Liquid leaves a cleaning bath through a pipe inside the cabinet and a valve outside. We need the connector that passes through the cabinet wall between them. Distances run outward from the wall's inner face.

- Inside: a stainless pipe, 16 mm outside and 13 mm bore, ends at −8 mm and is welded to the connector.
- Wall: 1.2 mm thick, with an upright slot 23 mm wide.
- Outside: a 4 mm washer, a G1/2 back nut 6 mm thick, then a valve with a G1/2 female port. The valve's end face is at 13 mm and takes 11 mm of thread.
- Only an open spanner reaches the inner side while nut and valve are tightened.
- The valve lever may be pushed sideways with 50 N at 132 mm.
- Flow must not meet a step or a bore under 12 mm.
- It carries water and mild alkaline cleaner at up to 80 °C.
- Make 300 a year.

The connector needs a shoulder, a thread and a grip for a spanner. Hexagon bar in 304 stainless gives the grip without milling, and the rest is turned. The bar is 30 mm across flats, so it bears on both sides of the 23 mm slot. The collar is 14 mm long inside the wall.

The G1/2 thread ends 24 mm outside the datum. Wall, washer and nut use 11.2 mm, and the valve takes the last 11 mm. A relief 18 mm in diameter and 3.15 mm long lets the threading tool run out at the shoulder. With the 13 mm bore it is the weakest section: 50 × 132 / 417 mm³ gives about 16 MPa.

The pipe enters a socket of 16.25 mm, 6 mm deep, which centres it for welding. Beyond it the bore is 13 mm, equal to the pipe's, so there is no step. A 1.2 mm chamfer starts the nut.

The part in build123d (millimetres):

```python
"""Drain nipple."""

from build123d import *

PIPE_D = 16
PIPE_WALL = 1.5
G_HALF = 20.955
NIPPLE_HEX, NIPPLE_COLLAR, NIPPLE_L, NIPPLE_RELIEF, NIPPLE_SOCKET = 30, 14, 24, (18, 3.15), 6  # a spanner holds it while nut and valve go on
NIPPLE_LEAD_IN = 1.2
PIPE_SOCKET = 16.25
PIPE_BORE = PIPE_D - 2 * PIPE_WALL
UP = (Align.CENTER, Align.CENTER, Align.MIN)
DOWN = (Align.CENTER, Align.CENTER, Align.MAX)

with BuildPart() as nipple:
    with BuildSketch():
        RegularPolygon(NIPPLE_HEX / 2, 6, major_radius=False)
    extrude(amount=-NIPPLE_COLLAR)
    Cylinder(NIPPLE_RELIEF[0] / 2, NIPPLE_L, align=UP)
    with Locations((0, 0, NIPPLE_L)):
        Cylinder(G_HALF / 2, NIPPLE_L - NIPPLE_RELIEF[1], align=DOWN)
    chamfer(nipple.edges().group_by(Axis.Z)[-1], NIPPLE_LEAD_IN)
    Hole(PIPE_BORE / 2)
    with Locations((0, 0, -NIPPLE_COLLAR)):
        Cylinder(PIPE_SOCKET / 2, NIPPLE_SOCKET, align=UP, mode=Mode.SUBTRACT)

result = nipple.part
```
